The side of our tracked pool robot is open between the wheels and the two runs of the track. Close it, and let the track's runs rest on the piece when they are pushed in.

Axes: x out from the robot's middle, y rearward from halfway between the axles, z up from the floor. Front wheel: y −130, z 52, radius 45.5. Rear wheel: y 130, z 59, radius 52.5. The track covers x 102 to 145. Its inner face is at z 6.5 below; above, it rises from z 97.5 over the front axle to 111.5 over the rear one. A toothed rib, 4 mm deep, runs inside it from x 118.5 to 128.5. Two bosses end at x 112, at y −53 and 66, z 54; they are 7.5 mm across and cored 2.8 mm.

Set down on a pool's rim, the lower run may push up with 75 N. Sun and chlorine. 20,000 a year for this side.

The outline follows its neighbours: 1 mm from both runs and 1.2 mm from both wheels, so nothing rubs until a run is pushed in. The rim starts at x 129.5, 1 mm outside the track's rib, and supports the band beside it. The face lies near x 138 and flares to about 142 round the wheels, still inside the track's edge.

It is an ASA moulding, hollow from behind, with a face 2.2 mm thick and a slightly thinner rim, drawn straight outward without slides. ABS would fail the brief on one point: its rubber turns brittle in the sun. The acrylic rubber in ASA withstands it far longer, and ASA shrinks alike, so the mould is the same for both. A shallow pointed facet crosses the face.

The bosses end 26 mm behind the face, so two deep cups reach in to them. Each has a 2.5 mm floor with a 3.9 mm hole for a 3.5 mm thread-forming screw, whose head is sunk out of the way. With 75 N shared by both cups on an arm of 23 mm, each bends by 860 N·mm. At 10 mm outside and 7.2 mm inside, that is about 12 MPa. If the pool's rim lies right under one cup, that cup takes all 75 N: 1,725 N·mm and about 24 MPa. Worst is the pool's rim under the cover's front end, at y −104: that is 170 mm from the rear cup, and the cups are 119 mm apart, so the front one takes 75 × 170 / 119 = 107 N. That makes about 2,460 N·mm and 34 MPa, below the 40 MPa or so at which ASA yields, but not by much.

CAD program (build123d, mm):

```python
"""Left cover, moulded in ASA, as it lies in the sun."""

import math
from functools import cache
from build123d import *

CLEAR = 3.9
ROOT_R = 0.8
FRONT_Y, FRONT_Z, REAR_Y, REAR_Z = -130, 52, 130, 59  # the two axles
BAND = 3.3
LUG_H = 3.2
FRONT_R, REAR_R = FRONT_Z - BAND - LUG_H, REAR_Z - BAND - LUG_H  # wheel rims
STRETCH = 1.4  # the track is drawn as moulded, so much short of each wheel: some 35 N of tension when it is on
COVER_X, COVER_IN, COVER_T, COVER_HOLES, COVER_HOLE_Z, COVER_SEAT = 138, 129.5, 2.2, (-53, 66), 54, 112
LENS_Z, LENS_RISE, LENS_BELOW, LENS_ABOVE, LENS_DEEP = 33.3, 1.4, 6, 2.5, 2.3  # a pointed facet, low in each cover
WALL = 2.5


def slope(angle):
    return math.tan(math.radians(angle))


def post(start, way, length, d, draft=0.6):
    """A round boss or core pin, d across where it starts, that narrows by its draft."""
    plane = Plane(start, z_dir=way)
    if not draft:
        return Solid.make_cylinder(d / 2, length, plane)
    return Solid.make_cone(d / 2, d / 2 - length * slope(draft), length, plane)


def drafted(outline, plane, height, draft):
    """outline(grow), a flat wire, raised from the plane; it narrows by the draft."""
    top = outline(-abs(height) * slope(draft))
    return Solid.make_loft([plane * outline(0), plane.offset(height) * top], ruled=True)


def inside_corners(part, wanted=None, least=50, core=False):
    """The wanted edges at which two faces meet in a hollow, turned by that angle or more; of a core, the ridges that will leave one."""
    met, corners = {}, ShapeList()
    for face in part.faces():
        for edge in filter(wanted, face.edges()):
            normal = face.normal_at(edge @ 0.5)
            other = met.setdefault(edge, normal)
            if normal.get_angle(other) > least and (normal.cross(other).dot(edge % 0.5) < 0) != core:
                corners.append(edge)
    return corners


LOOP_FRONT, LOOP_REAR = (FRONT_Y + STRETCH, FRONT_Z), (REAR_Y - STRETCH, REAR_Z)
SPAN = LOOP_REAR[0] - LOOP_FRONT[0]
RISE = 2 * math.atan((REAR_Z - FRONT_Z) / SPAN)  # of the track's upper run


def cover_outline(grow):
    """The side cover fills the room between the wheels and the two runs of the track."""
    low, ahead, behind = BAND + LUG_H + 1 - grow, FRONT_Y + 26 - grow, REAR_Y - 27 + grow
    top = lambda y: FRONT_Z + FRONT_R + (y - FRONT_Y) * math.tan(RISE) - 1 + grow
    with BuildSketch() as outline:
        Polygon((ahead, low), (behind, low), (behind, top(behind)), (ahead, top(ahead)), align=None)
        for at, r in (((FRONT_Y, FRONT_Z), FRONT_R), ((REAR_Y, REAR_Z), REAR_R)):
            with Locations(at):
                Circle(r + 1.2 - grow, mode=Mode.SUBTRACT)
    return outline.sketch.face().outer_wire()


def cover_face(depth):
    """All behind the cover's face: slightly hollow, stepped in by a pointed facet between two creases, and flared round both wheels."""
    sections = []
    for y, dip in ((-115, 0), (-83, 0), (-52, 0.08), (-22, 0.75), (8, 1), (38, 0.75), (68, 0.08), (92, 0), (115, 0)):
        middle, at = LENS_Z + y * slope(LENS_RISE), lambda out, z: Vector(COVER_X + out - depth, y, z)
        low, high = at(0.2 - LENS_DEEP * dip, middle - 0.4 - LENS_BELOW * dip), at(0.2 - 0.3 * dip, middle + 0.4 + LENS_ABOVE * dip)
        skirt = Edge.make_spline([at(0.8, 0), at(0.7 - 0.7 * dip, 14), low], parameters=[0, 14, 30])
        panel = Edge.make_spline([high, at(-0.4 * dip, 55), at(-0.2 * dip, 80), at(0.5, 118)], parameters=[35, 55, 80, 118])
        back = [panel @ 1, Vector(90, y, 118), Vector(90, y, 0), skirt @ 0]
        sections.append(Wire([skirt, Edge.make_line(low, high), panel, *(Edge.make_line(a, b) for a, b in zip(back, back[1:]))]))
    with BuildPart() as body:
        add(Solid.make_loft(sections))
        for y, z, r in ((FRONT_Y, FRONT_Z, FRONT_R), (REAR_Y, REAR_Z, REAR_R)):
            with BuildPart() as flare:
                with BuildSketch(Plane.XZ):
                    with BuildLine():
                        Spline((r - 3, COVER_X + 3.2 - depth), (r + 4, COVER_X + 3.8 - depth), (r + 10, COVER_X + 1.8 - depth), (r + 24, COVER_X - 4 - depth))
                        Polyline((r + 24, COVER_X - 4 - depth), (r + 24, 95), (r - 3, 95), (r - 3, COVER_X + 3.2 - depth))
                    make_face()
                revolve(axis=Axis.Z)
            add(Plane((0, y, z), x_dir=(0, y, 0), z_dir=(1, 0, 0)) * flare.part, mode=Mode.ADD)
    return body.part


def cover_wells(grow=0.0):
    return [post((COVER_SEAT + WALL * (1 - grow / 1.4), y, COVER_HOLE_Z), (1, 0, 0), 32, 7.2 + 2 * grow, -0.7) for y in COVER_HOLES]


@cache
def make_left_cover():
    with BuildPart() as hollow:  # it stops short of the narrow rear tips
        add(cover_face(COVER_T))
        add(drafted(lambda g: cover_outline(g - 1.7), Plane.YZ.offset(COVER_IN - 1), 16, 1), mode=Mode.INTERSECT)
        split(bisect_by=Plane((COVER_IN, REAR_Y - 31, 0), z_dir=(slope(1), 1, 0)), keep=Keep.BOTTOM)
        rim = [e for f in hollow.faces() if f.bounding_box().min.X < COVER_IN for e in f.edges()]
        fillet([e for e in rim if e.bounding_box().min.X > COVER_IN], COVER_T / 2)
    with BuildPart() as cover:
        add(cover_face(0))
        add(drafted(cover_outline, Plane.YZ.offset(COVER_IN), 15, 1), mode=Mode.INTERSECT)
        add(hollow.part, mode=Mode.SUBTRACT)
        add([well & cover_face(COVER_T / 2) for well in cover_wells(1.4)])
        fillet(inside_corners(cover.part, lambda e: abs(e.center().Z - COVER_HOLE_Z) < 8 and e.length < 40), ROOT_R)
        add(cover_wells() + [post((COVER_SEAT - 1, y, COVER_HOLE_Z), (1, 0, 0), 6, CLEAR, 0) for y in COVER_HOLES], mode=Mode.SUBTRACT)
    return cover.part


result = make_left_cover()
```
